An air actuator rated for 80 °C stands on a warm aluminium block. Keep the block's heat out of it, and keep its shaft in line with the gear below.

Datum: the actuator's axis at the block's top face. The block has a bore of 20, 6 deep. The actuator is 50 in diameter; its flat underside must stand at z = 1, so that the shaft reaches the gear correctly. From that underside a pilot, 15.97 in diameter, projects 5 downward. Three M5 screws run through the joint at radius 21.5, at 30°, 150° and 270°, and each clamps with 2.5 kN. The shaft's side play in the gear is only 0.05.

The block normally runs near 72 °C, in air of 40 °C. Nothing may project beyond the actuator's rim. Annual quantity: 400.

Heat crosses mainly at two places: the flat joint and the pilot. One piece of glass-reinforced laminate covers both.

The flange is 1 thick. Three windows between its hub and rim leave still air there and cut the solid contact by about half. Spokes 9 wide run under the screws. About 650 mm² stays clamped, so 7.5 kN gives some 12 MPa, which laminate carries without creeping much.

A collar 4 deep fits the block's bore at 19.97 and holds the pilot in a bore of 16. Its 2 mm wall keeps the pilot off the aluminium. The two fits allow 0.015 of side play each, 0.03 in all, inside the 0.05 that the gear accepts.

The ring is cut from sheet with carbide tools. Collar, bore and seating face come from one set-up, because they keep the shaft in line.

The model, in CadQuery:

```python
"""Insulating ring."""

import math
import cadquery as cq

LEAD = 0.3  # lead-in chamfer of bores and shaft ends
RUN = 0.03  # play of a journal or pilot, taken off the shaft
CLEARANCE = {3: 3.4, 4: 4.3, 5: 5.3}  # ISO 273
COLLAR_D = 20
ACTUATOR_D = 50
RING_T = 1
BOLT_R = 21.5
CAP_SCREW_ANGLES = (270, 30, 150)
PILOT_D = 16
LOWER_BOSS_H = 5
COLLAR_L = LOWER_BOSS_H - RING_T
RING_HUB_D, RING_RIM_W, RING_SPOKE_W, RING_WINDOW_R = 23, 2, 9, 3.2


def polar(radius, angles):
    return [(radius * math.cos(math.radians(a)), radius * math.sin(math.radians(a))) for a in angles]


CAP_SCREWS = polar(BOLT_R, CAP_SCREW_ANGLES)


def ring_windows():
    """Three windows, between spokes that carry the cap screws' load."""
    middle = CAP_SCREW_ANGLES[0] + 60

    def arc(radius):
        half = 60 - math.degrees(math.asin(RING_SPOKE_W / 2 / radius))
        return polar(radius, (middle - half, middle, middle + half))

    inner = arc(RING_HUB_D / 2)
    outer = arc(ACTUATOR_D / 2 - RING_RIM_W)
    window = (
        cq.Workplane("XY")
        .moveTo(*inner[0])
        .threePointArc(inner[1], inner[2])
        .lineTo(*outer[2])
        .threePointArc(outer[1], outer[0])
        .close()
        .extrude(RING_T)
        .edges("|Z")
        .fillet(RING_WINDOW_R)
    )
    return (
        window
        .union(window.rotate((0, 0, 0), (0, 0, 1), 120))
        .union(window.rotate((0, 0, 0), (0, 0, 1), 240))
    )


collar = (
    cq.Workplane("XY")
    .circle((COLLAR_D - RUN) / 2)
    .extrude(-COLLAR_L)
    .faces("<Z")
    .edges()
    .chamfer(LEAD)
)

ring = (
    cq.Workplane("XY")
    .circle(ACTUATOR_D / 2)
    .extrude(RING_T)
    .union(collar)
    .faces(">Z")
    .workplane(origin=(0, 0, 0))
    .hole(PILOT_D)
    .faces(">Z")
    .edges(cq.selectors.RadiusNthSelector(0))
    .chamfer(LEAD)
    .cut(ring_windows())
    .faces(">Z")
    .workplane(origin=(0, 0, 0))
    .pushPoints(CAP_SCREWS)
    .hole(CLEARANCE[5])
)

result = ring
```
